- 120 a year, two in each machine.
- The part draws the front axle of a rubber-track carrier forward to tighten a track.
- The axle is a 28.575 mm round bar. It slides 56 mm fore and aft in slots of the frame.
- The axle bends most right here, with 460 N·m, so it must not be drilled or notched.
- An M10 stud pulls from ahead, level with the axle's centre and square to it.
- Pull: 6.1 kN. This is the worst case, reversing with all the drive on one track: 2 kN in each of its two runs draws the axle back 115 mm outboard of this part, and the second such part holds the axle 220 mm inboard.
- Room: 15 mm to the frame plate from the stud's axis. With the axle fully forward, the stud's nut stands 32.6 mm ahead of the axle's centre.
- Mud and water reach it.

An undrilled axle has to be held from around it. At 460 N·m the whole 28.6 mm section sees 200 MPa, and a cross hole would raise that. So the part is a ring with a nose, cut by laser from 19.05 mm S235 plate, tapped and zinc-plated.

The ring is 50 mm across. Its bore has 0.4 mm of clearance, so the axle slides in without machining, and 10.5 mm of wall remains all round.

The nose is 24 mm high and ends 32 mm from the centre, just short of the nut when the axle is fully forward. The M10 hole runs from the nose into the bore, which gives about 17 mm of thread. At 6.1 kN the stud sees 6,100 / 58 = 105 MPa. The plate's thickness leaves 4.5 mm on each side of that hole, and half of it, 9.5 mm, stays clear of the frame plate.

The model, in CadQuery:

```python
"""Tension eye. Draws the axle forward by a stud, and leaves its section whole where it bends most: 460 N m give 200 MPa.

Drawn lying flat: the axle runs along z, x points ahead, and y points up in the machine. The origin lies on the axle's centre line, on one face of the plate.
"""

import cadquery as cq

T190 = 19.05
IDLER_AXLE_D = 28.575
TENSION_EYE_D = 50
TENSION_NOSE = (32, 24)

nose = (
    cq.Workplane("XY")
    .box(*TENSION_NOSE, T190, centered=(False, True, False))
    .edges("|Z")
    .fillet(2)
)

eye = (
    cq.Workplane("XY")
    .circle(TENSION_EYE_D / 2)
    .extrude(T190)
    .union(nose)
    .faces(">Z")
    .workplane(origin=(0, 0, 0))
    .hole(IDLER_AXLE_D + 2 * 0.2)
    .faces(">X")
    .workplane(origin=(0, 0, T190 / 2))
    .hole(10, TENSION_NOSE[0])
)

result = eye
```
